Inside a robot's wrist, a tube must drive an equal gear at 90°. Design the gear on the tube; its partner will be cut to match. 300 a year.

Measure back from where the two axes cross. The tube, 30 mm outside, ends at 47.3 and has a 2 mm key, 8 long, centred at 52 and standing 1 mm proud. Its bearing's inner ring begins at 57, and a shim of 0.2 to 0.8 mm goes in front. A fixed ring with a 39 mm bore covers that bearing from 55.8 to 57. A second shaft runs inside on a 15 × 24 × 5 bearing, which this gear must carry at 40 to 45. A smaller gear's 28 mm hub, chamfered by 2 mm, ends at 39.5.

The housing is 84 mm across inside. Peak torque is 4.7 N·m, speed 3,270 rpm, both ways, in grease. Backlash must be adjustable. We cannot lap gears ourselves.

The tube and the inner bearing set the size, not the load: 4.7 N·m at a mean radius of 33.5 mm is only 140 N on the teeth. With 36 teeth of module 2 the gear is 74.3 mm over its tips and fits the housing.

At 12.3 m/s straight teeth would be loud, so they are spiral, at 20°. The pressure angle is 25°, so the thrust pushes the gear back on to its shim in both directions, and the shim sets the backlash.

The front is dished to clear the smaller gear's hub. Behind the dish is the 24 mm bearing seat with a lip, then the 30 mm bore with its keyway. An M5 screw in the 42 mm hub bears on the key. The hub's last 1.5 mm is necked to 36 mm, to reach through the fixed ring.

16MnCr5 is turned, its teeth milled, then case-hardened and ground in the bores. The keyway stops blind 1 mm short of the lip, where no broach or slotting tool can run out, so it is spark-eroded. A gear maker laps it with its partner.

The part in build123d (millimetres):

```python
"""Large mitre gear."""

import math
from typing import NamedTuple
from build123d import *

LEAD_IN = 0.5
EDGE = 0.3
SNUG = 0.005
PITCH = {3: 0.5, 4: 0.7, 5: 0.8, 6: 1, 8: 1.25, 10: 1.5, 12: 1.75, 14: 2, 16: 2}
TAP_DRILL = {3: 2.5, 4: 3.3, 5: 4.2, 6: 5, 8: 6.8, 10: 8.5, 12: 10.2, 14: 12, 16: 14}
BEARINGS = {"687": (7, 14, 5), "697": (7, 17, 5), "6702": (15, 21, 4), "6802": (15, 24, 5), "6806": (30, 42, 7)}
KEY = (2, 8)
KEY_DEPTH = 1


class Seat(NamedTuple):
    """A milled round face, pocket or bore, from top down to floor; keep is a spigot left standing in it, and lead that spigot's chamfer."""
    d: float
    top: float
    floor: float
    at: tuple = ((0, 0),)
    keep: float = 0
    fit: bool = False
    lead: float = 0


class Holes(NamedTuple):
    """Drilled holes. sink: a counterbore (diameter, depth) or a countersink (diameter, 0)."""
    at: tuple
    top: float
    d: float
    depth: float
    sink: tuple = ()
    ream: bool = False
    blind: bool = False


class Tapped(NamedTuple):
    """Tapped holes: depth is the thread's length, or the wall's if they go through."""
    at: tuple
    top: float
    d: float
    depth: float
    through: bool = False
    fine: float = 0

    @property
    def pitch(self):
        return self.fine or PITCH[self.d]

    @property
    def core(self):
        return self.d - self.fine if self.fine else TAP_DRILL[self.d]


class Mitre(NamedTuple):
    """A mitre gear, measured along its axis from the apex: bore, hub, the shim behind it, set screw, and the bearing in its face; hand is 1 for a right-hand spiral, neck the diameter and length of a step at the hub's end, chamfer that of a plain end, and pins the places of holes through web and hub."""
    teeth: int
    face: float
    bore: float
    bore_from: float
    hub: float
    end: float
    shim: float
    screw: int
    screw_at: float
    bearing: str = ""
    bearing_at: float = 0
    hand: int = 1
    neck: tuple = ()
    chamfer: float = EDGE
    pins: tuple = ()


def facing(way, x_dir=(1, 0, 0), origin=(0, 0, 0)):
    """The plane from which a piece is machined or mounted: its z points toward the tool."""
    return Plane(origin, x_dir=x_dir, z_dir=way)


TOP, BOTTOM = facing((0, 0, 1)), facing((0, 0, -1))
FRONT, REAR = facing((1, 0, 0), (0, 0, 1)), facing((-1, 0, 0), (0, 0, 1))
MITRE_MODULE, MITRE_ADDENDUM, MITRE_DEDENDUM, MITRE_BACKLASH = 2, 0.8, 1.0, 0.16
MITRE_PRESSURE, MITRE_SPIRAL, MITRE_CROWN = 25, 20, 0.02  # transverse pressure angle, spiral angle, and how far a flank falls off to toe and heel
SHIM = 0.5
MIDDLE = Mitre(25, 6, 15, 27.5, 24, 40, 18, 4, 33.5, "687", 21)
PIN_HOLE = 3
LARGE = Mitre(36, 7, 30, 46.5, 42, 57, 34, 5, 51, "6802", 40)
LARGE_NECKED = LARGE._replace(neck=(36, 1.5))  # on the outer tube it reaches through the bearing retainer


def broken(profile, size=EDGE):
    """A half section, counter-clockwise in (r, z), with its outside corners chamfered; a third number gives a corner's own size."""
    out = []
    for before, corner, after in zip(profile[-1:] + profile[:-1], profile, profile[1:] + profile[:1]):
        p = Vector(corner[:2])
        a, b = (p - Vector(before[:2])).normalized(), (Vector(after[:2]) - p).normalized()
        cut = corner[2] if len(corner) > 2 else size
        if p.X > 0 and cut and a.cross(b).Z > 0.95:
            out += [tuple(p - a * cut)[:2], tuple(p + b * cut)[:2]]
        else:
            out.append(corner[:2])
    return out


def drawn(points, plane=Plane.XZ):
    with BuildSketch(plane) as sketch:
        Polygon(*points, align=None)
    return sketch.sketch


def spin(profile, mode=Mode.ADD, plane=TOP):
    """Revolves a half section (r, z) about the plane's z."""
    revolve(drawn(profile, Plane(plane.origin, x_dir=plane.x_dir, z_dir=-plane.y_dir)), Axis(plane.origin, plane.z_dir), mode=mode)


def band(bore, d, z0, z1):
    return [(bore / 2, z0), (d / 2, z0), (d / 2, z1), (bore / 2, z1)]


def pad(plane, at, size, corner, z0, z1, taper=0, turn=0, mode=Mode.ADD):
    """Pads with rounded corners, from z0 to z1 of the plane."""
    with BuildSketch(plane.offset(z0)) as sketch:
        with Locations(*at):
            if corner:
                RectangleRounded(*size, corner, rotation=turn)
            else:
                Rectangle(*size, rotation=turn)
    extrude(sketch.sketch, z1 - z0, taper=taper, mode=mode)


def drill_point(d):
    return d / 2 / math.tan(math.radians(59))


def hollow_of(feature):
    """The half section of what one seat or hole takes away."""
    r, top = feature.d / 2, feature.top
    if isinstance(feature, Seat):
        lead, inner = LEAD_IN * feature.fit, feature.keep / 2
        if inner:
            return [(inner, feature.floor), (r, feature.floor), (r, top), *([(inner - feature.lead, top)] if feature.lead else []), (inner, top - feature.lead)]
        return [(0, feature.floor), (r, feature.floor), *([(r, top - lead)] if lead else []), (r + lead, top), (0, top)]
    end = top - feature.depth
    if isinstance(feature, Tapped):
        if feature.through:
            return band(0, feature.d, end - 0.5, top)
        floor = end - 1.6 * feature.pitch
        return [(0, floor - drill_point(feature.core)), (feature.core / 2, floor), (feature.core / 2, end), (r, end), (r, top), (0, top)]
    bottom = [(0, end - drill_point(feature.d)), (r, end)] if feature.blind else [(0, end - 0.5), (r, end - 0.5)]
    if not feature.sink:
        return [*bottom, (r, top), (0, top)]
    wide, deep = feature.sink[0] / 2, feature.sink[1]
    return [*bottom, *([(r, top - deep), (wide, top - deep)] if deep else [(r, top - wide + r)]), (wide, top), (0, top)]


def machine(*sides):
    """Cuts the seats and holes of each side: (plane, features)."""
    for plane, features in sides:
        for feature in features:
            tool = Solid.revolve(drawn(hollow_of(feature)).face(), 360, Axis.Z)
            add([plane.location * Pos(*at) * tool for at in feature.at], mode=Mode.SUBTRACT)


def flipped(at):
    """The same places, seen from the opposite side."""
    return tuple((x, -y) for x, y in at)


def set_screw_hole(d, z, hub, bore, way=1):
    """A radial thread through a hub, on +x or -x."""
    return (FRONT if way > 0 else REAR, [Tapped(((z, 0),), hub / 2, d, hub / 2 - math.sqrt(bore**2 - d**2) / 2, through=True)])


def key_top(bore):
    return bore / 2 + KEY[0] - KEY_DEPTH


def small_keyway(bore, z0, z1):
    """A hub's keyway on +x for the wrist's keys; the set screw over it bears on the key."""
    top = key_top(bore) + 0.1
    pad(TOP, [(top / 2, 0)], (top, KEY[0]), 0, z0, z1, mode=Mode.SUBTRACT)


LIP = 1.5  # between a gear's bearing seat and its bore


def bearing_seat(name, z, bore):
    """The inside of a gear, from its bore back to the bearing that lies in its face at z."""
    d, outside, width = BEARINGS[name]
    lip, seat = (outside - 0.3 * (outside - d)) / 2, (outside - SNUG) / 2
    return [(bore / 2, z + width + LIP), (lip, z + width + LIP, 0), (lip, z + width, 0), (seat, z + width), (seat, z)]


def key_at(gear):
    """The middle of the key, near the end of a mitre gear's hub."""
    return gear.end - SHIM - 0.5 - KEY[1] / 2


def on_cone(gear, height, scale=1):
    """(r, z) of a point so many modules over the pitch cone at the heel, drawn toward the apex by scale."""
    r, rise = MITRE_MODULE * gear.teeth / 2, MITRE_MODULE * height / math.sqrt(2)
    return scale * (r + rise), scale * (r - rise)


def toe(gear):
    return 1 - gear.face / (MITRE_MODULE * gear.teeth / math.sqrt(2))


def mitre_blank(gear):
    heel, front = on_cone(gear, -2 if gear.bearing else -1.2), on_cone(gear, -1.4, toe(gear))
    rim = [(*on_cone(gear, MITRE_ADDENDUM, toe(gear)), 0), (*on_cone(gear, MITRE_ADDENDUM), 0), (*heel, 0)]
    back = heel[1] + 0.55 * (heel[0] - gear.hub / 2) * (gear.teeth == LARGE.teeth)
    end = gear.end - SHIM * bool(gear.shim)
    if gear.bearing:
        dish = [(MIDDLE.hub / 2 + 2, gear.bearing_at), (front[0] - 2, front[1]), front] if gear.teeth == LARGE.teeth else [(on_cone(gear, 0, toe(gear))[0] * 2 - gear.bearing_at, gear.bearing_at)]
        inside = [*bearing_seat(gear.bearing, gear.bearing_at, gear.bore), *dish]
    else:
        inside = [(gear.bore / 2, front[1]), front]
    if gear.neck:
        d, length = gear.neck
        hub_end = [(gear.hub / 2, end - length), (d / 2, end - length), (d / 2, end)]
    else:
        hub_end = [(gear.hub / 2, end, gear.chamfer)]
    return broken([*rim, (gear.hub / 2, back), *hub_end, (gear.bore / 2, end, 0.2), *inside])


def gap_half_width(gear, height):
    """Half the tooth gap on the back cone, so many modules over the pitch cone, from the equivalent spur gear."""
    teeth, angle = gear.teeth * math.sqrt(2), math.radians(MITRE_PRESSURE)
    pitch_r, r, involute = teeth / 2, teeth / 2 + height, lambda a: math.tan(a) - a
    pressure = math.acos(min(pitch_r * math.cos(angle) / r, 1))
    return MITRE_MODULE * r * (math.pi / 2 / teeth - involute(angle) + involute(pressure)) + MITRE_BACKLASH / 4


def flank_points(gear, side, scale):
    """Root, pitch line and just over the tip of one flank of the gap whose middle lies on +x: a crowned spiral of constant angle."""
    middle, points = (1 + toe(gear)) / 2, []
    twist = gear.hand * math.sqrt(2) * math.tan(math.radians(MITRE_SPIRAL)) * math.log(scale / middle)
    crown = MITRE_CROWN * ((scale - middle) / (1 - middle)) ** 2
    for height in (-MITRE_DEDENDUM, 0, MITRE_ADDENDUM + 0.1):
        r, z = on_cone(gear, height, scale)
        turn = twist + side * (gap_half_width(gear, height) * scale + crown) / r
        points.append(Vector(r * math.cos(turn), r * math.sin(turn), z))
    return points


def gap_stations(gear):
    """Before the toe, midway and behind the heel."""
    return toe(gear) - 0.05, (toe(gear) + 1) / 2, 1.05


def mitre_holes(gear):
    """The set screw's thread, and the holes for the press pins, which are drilled from the face."""
    pins = (BOTTOM, [Holes(flipped(gear.pins), -gear.bearing_at, PIN_HOLE, gear.end - gear.bearing_at)])
    return set_screw_hole(gear.screw, gear.screw_at, gear.hub, gear.bore), *[pins] * bool(gear.pins)


def mitre_keyway(gear):
    """It runs out before a bearing's seat."""
    return key_at(gear) - KEY[1] / 2 - 0.5 if gear.bearing else on_cone(gear, -1.4, toe(gear))[1], gear.end - SHIM * bool(gear.shim)


def tooth_gap(gear):
    flanks = [[Edge.make_three_point_arc(*flank_points(gear, side, scale)) for side in (1, -1)] for scale in gap_stations(gear)]
    sections = [Wire([left, Edge.make_line(left @ 1, right @ 1), right, Edge.make_line(right @ 0, left @ 0)]) for left, right in flanks]
    return Solid(Shell([*Shell.make_loft(sections).faces(), *(Face.make_surface_from_curves(*pair) for pair in flanks[::2])])).fix()


gear = LARGE_NECKED

with BuildPart() as part:
    spin(mitre_blank(gear))
    with PolarLocations(0, gear.teeth):
        add(tooth_gap(gear), mode=Mode.SUBTRACT)
    small_keyway(gear.bore, *mitre_keyway(gear))
    machine(*mitre_holes(gear))

result = part.part
```
